The axle of a track's idler wheel lies in open slots in two frame plates, and slides along them when the track is tensioned. At each end an M12 socket-head screw goes into the axle. Its 18 mm head would pull into the slot, which is 20.4 mm high. We need the piece that goes between.

Flats on the axle carry the wheel's load in the slot. This piece only clamps the axle sideways, with the screw's preload of about 38 kN. On the inboard side there are 32 mm from the frame plate to the chassis wall, and the 12 mm screw head must fit there too.

It gets loosened with every track adjustment, and lives in wet grit. Quantity: 480 a year.

This is a thick washer that must bridge a gap wider than the screw's head. A round disc needs no lining up when the axle is moved.

It is 50 mm across, so nearly 15 mm bears on the plate above and below the slot. The hole is 13.5 mm, the normal clearance for M12.

Bending sets the thickness. Half the preload, 19 kN, acts about 5 mm from the centre line and is held at the slot's edge, 10.2 mm out. That is about 99 N m on a section 36.5 mm wide. At 10 mm thick it gives roughly 160 MPa, well inside S355. With the screw head it takes 22 of the 32 mm inboard.

Laser-cutting gives the finished shape. Zinc plating suits a loose part that spanners would strip of paint.

CAD program (OpenSCAD, mm):

```openscad
// Idler clamp. Spans the plate's slot under the head of the idler's screw.

$fn = 96;

IDLER_CLAMP_D = 50;
IDLER_CLAMP_T = 10;
CLEAR_M12 = 13.5;

eps = 0.01;

difference() {
    cylinder(d = IDLER_CLAMP_D, h = IDLER_CLAMP_T);
    translate([0, 0, -eps])
        cylinder(d = CLEAR_M12, h = IDLER_CLAMP_T + 2 * eps);
}
```
